Background: a two-wheeled toy robot rests its tail on one small wheel, 46 mm behind the driven axle. The wheel doesn't steer, so each turn on the spot drags it sideways over the floor.

Requirements, measured from the wheel's axis:
- The floor is 11 mm below.
- A fork holds the wheel. Its legs are 5.8 mm apart inside and 10 mm over their outer faces, and its roof is 11.8 mm above the axis.
- Each leg has a slot 3.25 mm wide, round at the top and open below. The body's floor closes both slots 1.9 mm below the axis.
- The wheel passes that floor through an opening 6 mm wide and 23.4 mm long.
- It carries up to 1.6 N, and should drag as little as possible.
- It is dropped into the fork by a child, without tools or loose pieces.
- 100,000 a year.

Sliding matters more here than rolling, so the material comes first: acetal slides easily on hard floors and runs dry in the fork's plain slots. At a friction of 0.3 the drag is 1.6 × 0.3, about 0.5 N.

The axle is moulded on, as two 3 mm stubs that end 4.9 mm from the middle, just inside the legs' outer faces. There is no separate pin to lose. Shoulders 5.4 mm apart keep the wheel's sides off the legs, with 0.2 mm on either side.

The tread is 22 mm across and 5 mm wide, which leaves 0.5 mm on each side of the floor's opening. It is crowned and its edges are rounded, so it slides over small bumps instead of catching. The mould parts in the middle of the tread. A 2 mm web between hub and rim keeps the sections thin enough to cool without sinking.

CAD program (build123d, mm):

```python
"""Tail wheel, drawn lying on its side: its axle runs along z, and z = 0 is the middle of the tread."""

import math
from build123d import *

TAIL_R = 11
TAIL_W = 5
STUB_D = 3
FORK_X = 5


def outline(corners, inset=0.0):
    """A closed wire of lines and arcs through corners (u, v, radius), moved inward by inset."""
    points = [Vector(c[0], c[1]) for c in corners]
    around = lambda row: zip(row[-1:] + row[:-1], row, row[1:] + row[:1])
    hand = math.copysign(1, sum(b.cross(c).Z for _, b, c in around(points)))
    inward = lambda a, b: Vector(0, 0, hand).cross((b - a).normalized())
    points = [b + (inward(a, b) + inward(b, c)) * (inset / (1 + inward(a, b).dot(inward(b, c)))) for a, b, c in around(points)]
    bends = []
    for (a, b, c), corner in zip(around(points), corners):
        into, out = (b - a).normalized(), (c - b).normalized()
        if len(corner) < 3 or not corner[2]:
            bends.append([b])
            continue
        half = math.radians(into.get_angle(out)) / 2
        radius = max(corner[2] - inset * math.copysign(1, hand * into.cross(out).Z), 0.3)
        run = min(radius * math.tan(half), 0.48 * (b - a).length, 0.48 * (c - b).length)
        bends.append([b - into * run, b + (out - into).normalized() * (run * math.tan(half / 2)), b + out * run])
    edges = []
    for _, bend, following in around(bends):
        edges += [Edge.make_three_point_arc(*bend)] if len(bend) == 3 else []
        edges.append(Edge.make_line(bend[-1], following[0]))
    return Wire(edges)


half = [(0, FORK_X - 0.1), (STUB_D / 2 - 0.35, FORK_X - 0.1), (STUB_D / 2 - 0.05, FORK_X - 0.4), (STUB_D / 2, TAIL_W / 2 + 0.2), (2.2, TAIL_W / 2 + 0.2), (2.3, 1, 0.5), (TAIL_R - 2.4, 1, 0.5), (TAIL_R - 2.2, TAIL_W / 2), (TAIL_R - 0.3, TAIL_W / 2, 1.2), (TAIL_R, 0)]
with BuildPart() as wheel:
    with BuildSketch(Plane.XZ):
        add(Face(outline(half + [(c[0], -c[1], *c[2:]) for c in half[-2::-1]])))
    revolve(axis=Axis.Z)

result = wheel.part
```
